Back plate of a round rain shower head, 40,000 a year. Heights are from the face's rim, upward.

The white ABS face, 112 mm in radius, has a rim 1.6 mm wide ending at 6 mm, and 48 hollow posts (5.2 outside, 2.8 inside) ending at 5 mm: 9, 15 and 24 evenly on radii 27.5, 53.5 and 79.5, one of each in line. On the ends of rim and posts stands a ridge, 0.3 mm high and 0.45 mm wide, that melts in an ultrasonic weld. A soft nozzle mat, 1.2 mm thick, lies in the face. Its top is at 0.6 mm, at 1.6 beyond radius 67 and at 2.6 beyond 93. The plate must hold and seal the mat and close the water space.

Above, a 20 mm ball, centred at 30 mm, feeds water in. It rests on a 15 x 2.5 O-ring centred at 23.6 and is held by an M25 x 1 male collar reaching down to 27.5. A cover lies on the plate's neck at 33 mm; it leaves 11 mm height at the rim and 16.8 mm radius at the neck.

The jets are open; allow 2 bar for scaled ones.

The plate is moulded in ABS like the face, so the two can be welded by ultrasound. It is a 2.4 mm disc, 224 mm across.

A flat disc that size would bulge, so it is also welded to the 48 posts. The outer ring's posts carry most, about 610 mm² each, which at 2 bar pulls with 122 N, or 8.1 MPa on the post's end.

Each post enters a boss 7.9 mm across. The bosses, and a 1.5 mm ring near the rim, reach down to press the mat from 1.2 to 0.95 mm, a squeeze of 21%. That seals the edge and every post.

The neck is 31 mm across at its foot and rises to 33 mm, where the cover rests. Its M25 x 1 thread is tapped after moulding and has at least 2.7 mm of wall. Below it a 20 mm bore holds the O-ring on a 2 mm floor with a 14.5 mm water hole. The neck is cored from below, so it has no thick root to sink.

CAD program (FreeCAD, mm):

```python
"""Rain plate."""

from math import cos, radians, sin, tan

import FreeCAD as App
import Part
from FreeCAD import Vector

DRAFT = 0.6
R, CROWN = 112, 3
POSTS, POST_D = [(27.5, 9), (53.5, 15), (79.5, 24)], 5.2
TERRACES = [67, 93]
FACE, FACE_RIM, MAT, MAT_SQUEEZE, PLATE_Z, PLATE_TOP, RIB = 2.4, 1.6, 1.2, 0.25, 6, 8.4, 1.5
POST_TOP = 5
RISE = 1
BALL_D = 20
BALL_Z = 30
SWIVEL_THREAD = 25
SWIVEL_START = BALL_Z - 2.5
SWIVEL_NECK = BALL_Z + 3
SWIVEL_TAPPED, SWIVEL_PILOT = SWIVEL_START - 1.6, SWIVEL_START - 3.2
SEAL_Z = BALL_Z - 6.4


def taper(length, draft=DRAFT):
    """What a drafted face leans in over a length."""
    return abs(length) * tan(radians(draft))


def peg(d, start, end, draft=0):
    """A round boss or hole that is d across at its start and narrows by the draft."""
    length, base, axis = abs(end - start), Vector(0, 0, start), Vector(0, 0, end - start)
    if draft == 0:
        return Part.makeCylinder(d / 2, length, base, axis)
    return Part.makeCone(d / 2, d / 2 - taper(length, draft), length, base, axis)


def terrace(r):
    """Height of the face's back, which follows the dome in flat steps for the mat to seal on"""
    return FACE - CROWN + RISE * sum(r >= edge for edge in TERRACES)


def spray_plate():
    """Its ring and bosses squeeze the mat, and it is welded to the face's rim and posts"""
    level, lean = MAT - MAT_SQUEEZE, taper(PLATE_Z)
    plate = peg(2 * R, PLATE_Z, PLATE_TOP, 1)

    r = R - FACE_RIM - 0.15 - RIB / 2
    inner, outer, foot = r - RIB / 2, r + RIB / 2, terrace(r) + level
    base, down = Vector(0, 0, PLATE_Z), Vector(0, 0, -1)
    ring = Part.makeCone(outer, outer - lean, PLATE_Z - foot, base, down).cut(
        Part.makeCone(inner, inner + lean, PLATE_Z - foot, base, down)
    )

    parts = [ring]
    for r, count in POSTS:
        foot = terrace(r) + level
        boss = peg(POST_D + 2.7, PLATE_Z, foot, 1).cut(peg(POST_D + 0.1, POST_TOP, foot, -1))
        for i in range(count):
            angle = radians(90 + 360 * i / count)
            parts.append(boss.translated(Vector(r * cos(angle), r * sin(angle), 0)))
    return plate.multiFuse(parts)


def rain_plate_moulding():
    seal_floor = SEAL_Z - 1.15
    return (
        spray_plate()
        .fuse(peg(SWIVEL_THREAD + 6, PLATE_TOP, SWIVEL_NECK, DRAFT))
        .cut(peg(SWIVEL_THREAD + 1, PLATE_Z, seal_floor - 2, DRAFT))
        .cut(peg(SWIVEL_THREAD - 1, SWIVEL_PILOT, SWIVEL_NECK, -DRAFT))
        .cut(peg(BALL_D, seal_floor, SWIVEL_NECK))
        .cut(peg(14.5, PLATE_Z, SWIVEL_NECK))
    )


result = rain_plate_moulding().cut(peg(SWIVEL_THREAD, SWIVEL_TAPPED, SWIVEL_NECK))  # M25 x 1, tapped
result = result.removeSplitter()
Part.show(result)
```
